Hold a compressed-air filter regulator on the outer face of a machine's upright, where the operator can turn its knob and read its gauge. The upright offers two M4 threads, 44 mm apart on a level line. The regulator weighs about 0.3 kg and hangs by a neck with an M36 thread. Its body is 40 mm square below the neck, the ring nut above is 47 mm across and 9 mm high, and the knob over that is 36 mm across. An 8 mm air hose pulls at it, and a hand may press the knob down with 50 N. Indoor use, 200 brackets a year.

An angle does the job: one leg on the upright, and one as a shelf that the regulator's neck passes through. I cut it from 2 mm DC01 by laser, fold it once and powder coat it.

The neck's axis stands 38 mm from the upright. That leaves 18 mm between the body and the upright, and 12.5 mm between the ring nut and the bracket's own leg. With 50 N on the knob, the fold sees 50 x 38 = 1,900 N mm. On a width of 62 mm this is about 46 MPa, which mild steel bears easily.

The hole is 36.5 mm across and leaves 12.7 mm of shelf on each side. The shelf reaches 66 mm out.

The upright leg is 30 mm high, and its screw holes lie 20 mm above the shelf's underside. There the screw heads are above the ring nut. They also sit just outside the knob's width, so a key reaches them with the regulator in place.

The model, in FreeCAD:

```python
"""Regulator bracket, drawn where it sits in the machine: the upright's outer face is x = -390, the shelf reaches out toward -X,
its underside is z = 255 with Z up, and the neck's axis stands at x = -428, y = -7."""

import math
import FreeCAD as App
import Part
from FreeCAD import Vector

CLEAR = {3: 3.4, 4: 4.5, 5: 5.5, 8: 9, 10: 11}
THICK = 2
BASE_X = 390
MAIN_REGULATOR, MAIN_REGULATOR_AT, REGULATOR_SCREWS = 40, (-428, -7, 255), [(-29, 275), (15, 275)]


def folded(span, start, corner, end, t):
    """A strip of sheet, t thick to the left of the path, with an inside radius of t at the fold."""
    y = span[0]
    (x0, _), (x1, z1), (_, z2) = start, corner, end
    cx, cz = x1 - 2 * t, z1 + 2 * t  # the fold's axis

    def bend(r):
        middle = r * math.sqrt(0.5)
        return Part.Arc(Vector(cx, y, cz - r), Vector(cx + middle, y, cz - middle), Vector(cx + r, y, cz)).toShape()

    def line(a, b):
        return Part.LineSegment(Vector(a[0], y, a[1]), Vector(b[0], y, b[1])).toShape()

    wire = Part.Wire([
        line((x0, z1), (cx, z1)),
        bend(2 * t),
        line((x1, cz), (x1, z2)),
        line((x1, z2), (x1 - t, z2)),
        line((x1 - t, z2), (x1 - t, cz)),
        bend(t),
        line((cx, z1 + t), (x0, z1 + t)),
        line((x0, z1 + t), (x0, z1)),
    ])
    return Part.Face(wire).extrude(Vector(0, span[1] - span[0], 0))


def make_regulator_bracket():
    x, y, under = MAIN_REGULATOR_AT
    bracket = folded((y - 31, y + 31), (x - 28, under), (-BASE_X, under), (-BASE_X, under + 30), THICK)
    holes = [Part.makeCylinder((0.9 * MAIN_REGULATOR + 0.5) / 2, THICK, Vector(x, y, under))]
    for v, w in REGULATOR_SCREWS:
        holes.append(Part.makeCylinder(CLEAR[4] / 2, THICK, Vector(-BASE_X - THICK, v, w), Vector(1, 0, 0)))
    return bracket.cut(holes)


result = make_regulator_bracket()
Part.show(result)
```
